A bar screen's hood has an air hole near its head, 340 mm across by 250 mm up the slope, in a sheet roof that stands at 75 degrees to the level. The cowl covers this hole against rain and still lets damp air out through at least 550 cm². M6 screws go into nuts in the roof, 185 mm to each side of the hole's middle and 140 mm above and below it. Roof ribs limit the cowl to 205 mm up the slope from the middle. It stands outdoors in wind of up to 1 kPa, and six a year are needed.

With six a year, a piece that needs no welding is the cheapest cover. This one is a single sheet of 2 mm S235, laser-cut and bent six times into a front, an upper wall and two cheeks, with a foot on each of the last three.

It is 400 mm wide over its feet, and the cheeks stand 340 apart inside, at the sides of the hole. Only the lower end stays open. It faces down, out of the rain and of the water that runs down the roof, and measures 340 by 163 mm, or 554 cm².

The feet, 35 mm wide at the upper wall and 30 at the cheeks, keep the cowl within 155 mm of the middle, inside the ribs. Their 8 mm holes give the M6 screws room to find their nuts, under large washers.

One weakness is the upper wall, which falls back toward the roof by about 5 degrees. Rain on it gathers at the foot and has to leave by the ends. Under a dry foot it creeps through the 30 mm lap into the hole, so this foot is bedded in sealant over its full 400 mm, and the cheeks' feet over their whole length.

The cheeks are there for rain in a side wind. A plain bridge with open ends needs only four bends and gives 685 cm². But its ends are 240 mm tall and overhang the hole by only 30, so rain that slants 7 degrees reaches it, and its lower wall, which falls 25 degrees toward the roof, leads more in. This cowl has no lower wall, and its front runs on to 155 mm below the middle, 30 past the hole. Rain gets in under it only when it blows at the roof within 5 degrees of the level.

Folding leaves slits of 3 to 4 mm where the cheeks and their feet meet the upper wall and its foot. They are filled with sealant when the cowl is screwed down.

The part in CadQuery (millimetres):

```python
"""Vent cowl."""

import cadquery as cq

WIDE_HOLE = 8
SHEET_T = 2
COVER_LAP = 30
COWL_W, COWL_L, COWL_H, COWL_FOOT, COWL_LEAN = 400, 240, 165, 35, 30
COWL_SLIT = 3  # left by folding between cheeks and upper wall; filled with sealant, in which the feet are bedded too
SIDES = (1, -1)


def cover_holes(w, l):
    return [(i * (w - COVER_LAP) / 2, k * (l - COVER_LAP) / 2) for i in SIDES for k in SIDES]


def folded_section(line, t, r):
    """Sheet of thickness t that lies to the left of a line, bent at its corners to the inside radius r."""
    near = [cq.Vector(*p) for p in line]
    normals = [cq.Vector(a.y - b.y, b.x - a.x).normalized() for a, b in zip(near, near[1:])]
    far = [p + (a + b) * (t / (1 + a.dot(b))) for p, a, b in zip(near, normals[:1] + normals, normals + normals[-1:])]
    section = cq.Sketch().face(cq.Wire.makePolygon(near + far[::-1], close=True))
    for k in range(1, len(near) - 1):
        corners = (near[k], far[k]) if normals[k - 1].cross(normals[k]).z > 0 else (far[k], near[k])
        for corner, radius in zip(corners, (r + t, r)):
            section.reset().vertices(cq.selectors.NearestToPointSelector(corner.toTuple())).fillet(radius)
    return section.reset()


half, top, cheek = COWL_L / 2, COWL_H - SHEET_T, COWL_W / 2 - COVER_LAP

# Front and cheeks, open at the lower end
line = ((-COWL_W / 2, 0), (-cheek, 0), (-cheek, top), (cheek, top), (cheek, 0), (COWL_W / 2, 0))
cowl = (
    cq.Workplane("XZ")
    .placeSketch(folded_section(line, SHEET_T, SHEET_T))
    .extrude(half + COWL_FOOT, both=True)
)
cowl = cowl.cut(  # the cheeks end at the upper wall
    cq.Workplane("YZ")
    .polyline([(half, 0), (2 * half, 0), (2 * half, COWL_H), (half - COWL_LEAN - COWL_SLIT, COWL_H)])
    .close()
    .extrude(COWL_W, both=True)
)

# Upper wall, and its foot over the full width
line = ((0, top), (half - COWL_LEAN, top), (half, 0), (half + COWL_FOOT, 0))
cowl = cowl.union(
    cq.Workplane("YZ")
    .placeSketch(folded_section(line, SHEET_T, SHEET_T))
    .extrude(cheek - COWL_SLIT, both=True)
)
cowl = cowl.union(
    cq.Workplane("XY", origin=(0, half + 2 * SHEET_T, 0))
    .box(COWL_W, COWL_FOOT - 2 * SHEET_T, SHEET_T, centered=(True, False, False))
)
cowl = cowl.cut(
    cq.Workplane("XY")
    .pushPoints(cover_holes(COWL_W, COWL_L + 2 * COWL_FOOT))
    .circle(WIDE_HOLE / 2)
    .extrude(1.5 * SHEET_T, both=True)
)

result = cowl
```
